Cones of sewing thread stand on an arm above a sewing station, and something has to keep them upright and centred.

- The cone: 140 mm high, 160 g, with an 11 mm hole. Thread is pulled off over its top, where nothing should catch it.
- The cone rests on a 1.5 mm plate with a 6.6 mm hole.
- Beneath the plate is the arm, 9.5 mm thick and tapped M6. The part should hold the plate down on it and not stick out below.
- Operators change cones several times a day, from above.
- 40 a year, in a dry room.

A 10 mm post gives the cone 0.5 mm of play all round: it drops on easily and hardly leans. I make it 60 mm tall, less than half of the cone, so its end stays well inside and the thread never meets it. The top edge is chamfered by 0.5 mm to find the hole.

Below, an M6 stud 11 mm long passes the 1.5 mm plate and ends flush in the 9.5 mm arm. The post's shoulder clamps the plate. A 2 mm undercut below the shoulder lets it seat without riding on the last thread.

The load is trivial, so I choose for machining: free-cutting bright bar that already measures 10 mm, where only the ends are turned. Nickel plating keeps rust off the cones.

The part in build123d (millimetres):

```python
"""Spool pin."""

from build123d import *

PITCH = {3: 0.5, 4: 0.7, 5: 0.8, 6: 1, 8: 1.25, 10: 1.5, 12: 1.75}


def profile(points, plane=Plane.XY):
    """A polygon; a third number rounds that corner."""
    with BuildSketch(plane) as sketch:
        Polygon(*[point[:2] for point in points], align=None)
        for point in points:
            if point[2:]:
                fillet(sketch.vertices().sort_by_distance(point[:2])[0], point[2])
    return sketch.sketch


def turned(points):
    """Revolves (radius, z) about the z axis."""
    revolve(profile(points, Plane.XZ), Axis.Z)


def stud_post(thread, length, stud):
    """A 10 mm post on a threaded stud."""
    r, core = thread / 2, thread / 2 - 0.65 * PITCH[thread]
    turned([(0, -stud), (core, -stud), (r, r - core - stud), (r, -2), (core, -2), (core, 0), (5, 0), (5, length - 0.5), (4.5, length), (0, length)])


with BuildPart() as part:
    stud_post(6, 60, 11)

result = part.part
```
